A 300,000 rpm drilling spindle runs in two air bearings. In rigid bushes its shaft would whirl, so each bearing surface floats on O-rings that damp it. Design this floating part, one design for both places. Positions are from its middle.
- Shaft: 15.96 mm in front, 15.95 mm at the tail. Film at rest: 0.020 and 0.025 mm.
- Housing: 19.2 mm bore, 22.2 mm long between its end stops.
- Four O-rings with 1.5 mm cord sit in the housing, in grooves 21.5 mm across, at ±4.22 and ±9.28 mm. The part is pushed in through them.
- Air at 0.6 MPa arrives round the part at ±6.75 mm, between the O-rings; cooling water arrives at the middle.
- Side load up to 31 N, in the front place; film heat about 90 W.
- It must follow the shaft's whirl, so every gram counts.
- 3,000 a year.

Lightness and a true bore decide this sleeve. With a 16 mm bore, 19 mm outside and 22 mm of length, it has about 1,800 mm³ of bronze, about 16 g. Bronze also carries the film's heat through the 1.5 mm wall to the water.

It is turned, micro-drilled and ground. Two rows of twelve 0.2 mm jets lie at ±6.75 mm, where the air arrives. Each jet throttles its own share, so when a load narrows the film on one side, pressure rises there and pushes the shaft back. The thin wall keeps the jets 1.5 mm long, within reach of a 0.2 mm drill.

The outside is plain, since the grooves are in the housing. At 19 mm it squeezes the O-rings by 17% and can move 0.1 mm each way. Both ends taper to 18.4 mm over 0.8 mm. The waiting O-rings are 18.5 mm inside, so the sleeve enters without cutting them.

The model, in OpenSCAD:

```openscad
// Journal sleeve.

$fn = 96;

eps = 0.01;

EDGE = 0.3;     // taper at both ends: its depth,
LEAD_IN = 0.8;  // and its length
JOURNAL = 16;
SLEEVE_D = 19;
SLEEVE_L = 22;
JET_D = 0.2;
JET_ROWS = [-6.75, 6.75];  // places are from the sleeve's middle
JET_ANGLES = [15:30:345];

end = SLEEVE_L / 2;
nose = SLEEVE_D - 2 * EDGE;

// A place whose z points away from the axis.
module radial(z, angle = 0) {
    rotate([0, 0, angle])
        translate([0, 0, z])
            rotate([0, 90, 0])
                children();
}

module boss(d, z0, z1) {
    translate([0, 0, min(z0, z1)])
        cylinder(d = d, h = abs(z1 - z0));
}

// A ring whose section has these corners (diameter, z).
module turned(corners) {
    rotate_extrude()
        polygon([for (c = corners) [c[0] / 2, c[1]]]);
}

difference() {
    turned([
        [JOURNAL, -end],
        [nose, -end],
        [SLEEVE_D, LEAD_IN - end],
        [SLEEVE_D, end - LEAD_IN],
        [nose, end],
        [JOURNAL, end]
    ]);

    for (z = JET_ROWS, a = JET_ANGLES)
        radial(z, a)
            boss(JET_D, JOURNAL / 4, SLEEVE_D);
}
```
